Design the turning member of a Morse 2 live centre: it enters 60° centre holes in the work, runs at up to 4,000 rpm with 0.015 mm run-out at most, and takes 400 N sideways about 29 mm ahead of the head's front face, with 1,400 N endwise, or 3,500 N at standstill. In the first 6 mm behind that face it passes an 18.8 mm hole and an 18 mm seal, then carries two ball bearings of 20 mm bore at 8 to 22 mm (inner rings 23.8 mm outside), a thrust washer of 17 mm bore from 26 mm on, and caged needles for an 8 mm shaft at 48 to 58 mm, without inner ring. From 35 to 59 mm it runs in a blind 11.98 mm hole; its first 28 mm from the tip may be 20 mm wide at most, and 10,000 are made yearly.

The needles bring no inner ring, so the tail itself is their raceway. That calls for 100Cr6 at 58 to 60 HRC, which also suits the point. The piece is turned from bar, hardened and ground.

- **Nose:** 18 mm for the lip, standing out 32.5 mm. The bearings pass over it to their 20 mm journal.
- **Collar:** 25 mm across and 4 mm long, filling the space between ball and thrust bearings. A 1 mm chamfer leaves a 23 mm face, which touches the inner ring alone.
- **Stem:** 11.5 mm, 0.24 mm clear of the hole all round.
- **Race:** 8.004 mm, the middle of k5. The undercut before it is the weakest section, 7.5 mm across. The needles' 461 N at 6.5 mm gives 3.0 N m, or 72 MPa.
- **Undercuts:** at all three ground shoulders, for the wheel to run out; they also let the ball bearing and thrust washer seat square.
- **Tip:** a 0.8 mm flat, since a needle point would suffer in the quench. The cone is ground last, in the spindle's own bearings, for run-out.

CAD program (build123d, mm):

```python
"""Spindle."""

from math import radians, tan
from build123d import *

CHAMFER, BREAK, LEAD_IN, RAMP = 0.5, 0.2, 0.3, 1
CENTRE_D, CENTRE_ANGLE = 4.25, 60
PILOT_D, PILOT_L = 2, 4
CAP_L = 6
RELIEF_DEPTH = 0.25
SPRING_H = 2
BEARING_ID = 20
BEARING_W = 7
FRONT_Z = CAP_L + SPRING_H
COLLAR_Z = FRONT_Z + 2 * BEARING_W
COLLAR_D, COLLAR_L = 25, 4
THRUST_ID = 17
THRUST_H = 9
THRUST_Z = COLLAR_Z + COLLAR_L
FLOOR_Z = THRUST_Z + THRUST_H
NEEDLE_ID = 8
NEEDLE_W = 10
NEEDLE_Z = 48
NOSE_D, NOSE_OUT, POINT_ANGLE, TIP_D = 18, 32.5, 60, 0.8
CONE_L = (NOSE_D - TIP_D) / 2 / tan(radians(POINT_ANGLE / 2))
NOSE_TO = CAP_L + CHAMFER  # behind the seal it rises to the journal
JOURNAL_D, THRUST_SEAT_D = BEARING_ID + 0.01, THRUST_ID + 0.01  # k5 and k6
STEM_D, STEM_R, STEM_Z = 11.5, 1, FLOOR_Z - 1
RACE_Z, SPINDLE_END = NEEDLE_Z - 1.5, NEEDLE_Z + NEEDLE_W + 0.5  # the needles run on the spindle
RACE_D = NEEDLE_ID + 0.004  # the middle of 8 k5
UNDERCUT_L, UNDERCUT_RAMP, UNDERCUT_R = 1.2, 0.5, 0.5
DRILL_ANGLE = 118


def corner(sketch, r, z):
    """The corner of a half section that lies at radius r and height z."""
    return sketch.vertices().sort_by_distance((r, z))[0]


def drilled(d, depth):
    """Half section of a hole from z = 0 that ends in the drill's point."""
    return [(0, 0), (d / 2, 0), (d / 2, depth), (0, depth + d / 2 / tan(radians(DRILL_ANGLE / 2)))]


def undercut(d, z, side):
    """Half section of the wheel's run-out, where a seat of diameter d lies to that side of its shoulder at z."""
    r = d / 2 - RELIEF_DEPTH
    return [(r, z), (r, z + side * (UNDERCUT_L - UNDERCUT_RAMP)), (d / 2, z + side * UNDERCUT_L)][::side]


def centre_hole():
    """Opens at z = 0 and points toward -z."""
    with BuildPart(mode=Mode.PRIVATE) as hole:
        with BuildSketch(Plane.XZ.rotated((180, 0, 0))):
            Polygon(*drilled(PILOT_D, PILOT_L), align=None)
            Polygon((0, 0), (CENTRE_D / 2, 0), (0, CENTRE_D / 2 / tan(radians(CENTRE_ANGLE / 2))), align=None)
        revolve(axis=Axis.Z)
    return hole.part


seats = (JOURNAL_D, COLLAR_Z, -1), (THRUST_SEAT_D, THRUST_Z, 1), (RACE_D, RACE_Z, 1)
with BuildPart() as spindle:
    # Point, nose, journal, collar, thrust seat, stem and needle race
    with BuildSketch(Plane.XZ) as body:
        Polygon((0, -NOSE_OUT), (TIP_D / 2, -NOSE_OUT), (NOSE_D / 2, CONE_L - NOSE_OUT), (NOSE_D / 2, NOSE_TO),
                (JOURNAL_D / 2, FRONT_Z), *undercut(*seats[0]), (COLLAR_D / 2, COLLAR_Z), (COLLAR_D / 2, THRUST_Z),
                *undercut(*seats[1]), (THRUST_SEAT_D / 2, STEM_Z - RAMP), (THRUST_SEAT_D / 2 - LEAD_IN, STEM_Z),
                (STEM_D / 2, STEM_Z), (STEM_D / 2, RACE_Z), *undercut(*seats[2]), (RACE_D / 2, SPINDLE_END - RAMP),
                (RACE_D / 2 - LEAD_IN, SPINDLE_END), (0, SPINDLE_END), align=None)
        fillet([corner(body, d / 2 - RELIEF_DEPTH, z) for d, z, _ in seats], UNDERCUT_R)
        fillet(corner(body, STEM_D / 2, STEM_Z), STEM_R)
        chamfer(corner(body, COLLAR_D / 2, COLLAR_Z), RAMP)  # leaves a shoulder for the inner ring alone
        chamfer([corner(body, COLLAR_D / 2, THRUST_Z), corner(body, STEM_D / 2, RACE_Z)], BREAK)
    revolve(axis=Axis.Z)
    add(Pos(0, 0, SPINDLE_END) * centre_hole(), mode=Mode.SUBTRACT)

result = spindle.part
```
